Inside a robot's shoulder, a frameless motor's magnet ring has to be carried on a hollow 15 mm steel shaft. The ring has a 40 mm bore and is 18 long; measured from the front bearing's inner ring, it must lie from 6 to 24 mm. The rear bearing's inner ring begins at 32, and a spring pushes it forward with 35 N. Both bearings are 15 × 24 × 5, and nothing wider than 17.5 mm may touch them. The windings leave a 51 mm bore. The motor gives up to 1.6 N m at 4,000 rpm and drives a 160:1 reducer, so its inertia counts 160² times at the arm. 40 are needed a year.

The part does two jobs: it centres the magnets, and it keeps the two bearings 32 mm apart. It is therefore one turned piece, 32 mm long, with ends of 17.5 mm that bear on the inner rings alone and pass the spring's 35 N on.

Its middle is 39.95 mm across. A collar of 43 mm, 3 thick, stops the magnet ring at 6 mm and still passes through the windings' bore.

Both fits have a 0.05 mm gap for adhesive. On the shaft 1.6 N m spreads over π × 15 × 32 = 1,500 mm², which is 0.14 MPa of shear, so no key is needed. Aluminium 6061 has a third of steel's inertia, and I can leave the middle solid.

The model, in OpenSCAD:

```openscad
// Rotor hub 70. Its front end, on the front bearing's inner ring, lies at z = 9; the rear bearing is toward +z.

$fn = 96;

LEAD_IN = 0.5;
GLUE_GAP = 0.05;
GEAR_WALL = 3;
CAP_THICK = 6;
SHAFT_D = 15;
RING_SHOULDER = 17.5;
MOTOR_STACK = 18;
MOTOR_BORE = 40;
STATOR_AT = 15;
REAR_ROOM = 10;
CAN_LENGTH = STATOR_AT + MOTOR_STACK + REAR_ROOM;

start = GEAR_WALL + CAP_THICK;
end = CAN_LENGTH - 2;
seat = MOTOR_BORE - GLUE_GAP;
top = STATOR_AT + MOTOR_STACK;
bore = SHAFT_D + GLUE_GAP;

// Revolves (diameter, height) points about the z axis.
module turned(profile) {
    rotate_extrude()
        polygon([for (p = profile) [p[0] / 2, p[1]]]);
}

turned([
    [bore, start],
    [RING_SHOULDER, start],
    [RING_SHOULDER, STATOR_AT - 3],
    [seat + 3, STATOR_AT - 3],
    [seat + 3, STATOR_AT],
    [seat, STATOR_AT],
    [seat, top - LEAD_IN],
    [seat - 2 * LEAD_IN, top],
    [RING_SHOULDER, top],
    [RING_SHOULDER, end],
    [bore, end]
]);
```
